The drive-end shield of an upright servo motor holds the front bearing and shaft seal and joins the motor to its mount, passing up to 6.6 Nm of reaction in a stop. Heights run from the mounting face: the mount has a 50 mm register and M6 threads on a 95 mm circle, screwed from the motor's side, and must find a flat face; the seal is 17 × 30 × 7 mm, the bearing 17 × 40 × 12 mm from 6 mm up, fixed both ways along the 17 mm shaft; the stator housing, 82 mm square with a 74 mm bore, stands on it at 10 mm, with M3 threads at ± 21.5 by ± 37.5 mm, and the winding begins at 25 mm. It must keep out dust and splashes at 3,000 rpm; 120 a year.

Three fits must share one axis: the 50 mm register, the bearing seat and the spigot for the stator housing. I mill the shield from a block of 6061-T6 and cut spigot, bearing seat and seal seat in one set-up. The register lies on the other face, so I cut it in a second set-up, with the seal seat clocked true: it shares the bearing seat's axis and is open on that side. A casting would still need these fits cut.

The plate is 82 mm square and 10 mm thick. A 50 mm hub rises to 23 mm, 2 mm short of the winding. It leaves 5 mm of wall round the bearing, which rests on a shoulder at 6 mm and is held by a circlip in a 42.5 mm groove above it. The seal starts inside the 2.5 mm register, which saves height. It closes only the way in along the shaft: through a bare joint with the stator housing, splashes could creep in by the 0.02 mm gap round the spigot. So before the housing goes on, the face at 10 mm is wiped clean and gets an unbroken 1 mm bead of flange sealant on a 78 mm circle, between the spigot and the screw holes. A housing that has been taken off needs a fresh bead.

The housing's M3 screws come from the mounting side. Their heads lie in notches 4 mm deep, open to the edge, so they end 1 mm below the face and the mount still finds it flat. The corners have 6.6 mm holes for the M6 screws.

The part in CadQuery (millimetres):

```python
"""Front shield."""

import cadquery as cq

SLIP = 0.04
LEAD_IN = 0.5
CLEAR = {2: 2.2, 2.5: 2.7, 3: 3.4, 4: 4.5, 5: 5.5, 6: 6.6}
BEARINGS = {"6000": (10, 26, 8), "6002": (15, 32, 9), "6005": (25, 47, 12), "6203": (17, 40, 12), "7203": (17, 40, 12)}
CLIP_T, CLIP_GROOVE_W, CLIP_GROOVE_D = 1.75, 1.85, 42.5  # DIN 472, bore 40
SEAL_W = 7
SHAFT_SEAL_D = 30
FRAME = 82
FRAME_R = 6
MOTOR_PILOT = 50
MOTOR_PILOT_L = 2.5
MOTOR_PCD = 95
SHIELD_T = 10
TIE_X = 21.5
TIE_Y = 37.5
TIES = [(i * TIE_X, j * TIE_Y) for i in (-1, 1) for j in (-1, 1)]
NOTCH_W = 8.5
NOTCH_H = 4
STATOR_D = 74
SHIELD_SPIGOT = 4
SHIELD_HUB_D = 50
SHIELD_HUB_TOP = 23
FRONT_BEARING_Z = 6


def spigot(d, root, tip):
    """A centring spigot with its lead-in."""
    return (
        cq.Workplane("XY", origin=(0, 0, root))
        .circle((d - SLIP) / 2)
        .extrude(tip - root)
        .faces(">Z" if tip > root else "<Z")
        .edges()
        .chamfer(LEAD_IN)
    )


FRONT_CLIP_Z = FRONT_BEARING_Z + BEARINGS["6203"][2]
SHIELD_BORE = [(SHAFT_SEAL_D, SEAL_W - MOTOR_PILOT_L), (34, FRONT_BEARING_Z), (BEARINGS["6203"][1], SHIELD_HUB_TOP)]


def mouths(start, steps):
    """A stepped bore that is chamfered at its two mouths only."""
    line = []
    for d, end in steps:
        line += [(d / 2, start), (d / 2, end)]
        start = end
    (r0, z0), (r1, z1) = line[0], line[-1]
    section = [
        (0, z0),
        (r0 + LEAD_IN, z0),
        (r0, z0 + LEAD_IN),
        *line[1:-1],
        (r1, z1 - LEAD_IN),
        (r1 + LEAD_IN, z1),
        (0, z1),
    ]
    return cq.Workplane("XZ").polyline(section).close().revolve(360, (0, 0, 0), (0, 1, 0))


clip_groove = (
    cq.Workplane("XY", origin=(0, 0, FRONT_CLIP_Z + CLIP_T))
    .circle(CLIP_GROOVE_D / 2)
    .extrude(-CLIP_GROOVE_W)
)

shield = (
    cq.Workplane("XY")
    .rect(FRAME, FRAME)
    .extrude(SHIELD_T)
    .edges("|Z")
    .fillet(FRAME_R)
    .union(spigot(MOTOR_PILOT, 0, -MOTOR_PILOT_L))
    .union(spigot(STATOR_D, SHIELD_T, SHIELD_T + SHIELD_SPIGOT))  # the face round it takes a bead of flange sealant
    .union(spigot(SHIELD_HUB_D, SHIELD_T, SHIELD_HUB_TOP))
    .cut(mouths(-MOTOR_PILOT_L, SHIELD_BORE))
    .cut(clip_groove)
)

result = (
    shield.copyWorkplane(cq.Workplane("XY"))
    .rarray(2 * TIE_X, 2 * TIE_Y + NOTCH_W, 2, 2)
    .slot2D(2 * NOTCH_W, NOTCH_W, 90)
    .cutBlind(NOTCH_H)
    .pushPoints(TIES)
    .circle(CLEAR[3] / 2)
    .cutThruAll()
    .polarArray(MOTOR_PCD / 2, 45, 360, 4)
    .circle(CLEAR[6] / 2)
    .cutThruAll()
)
```
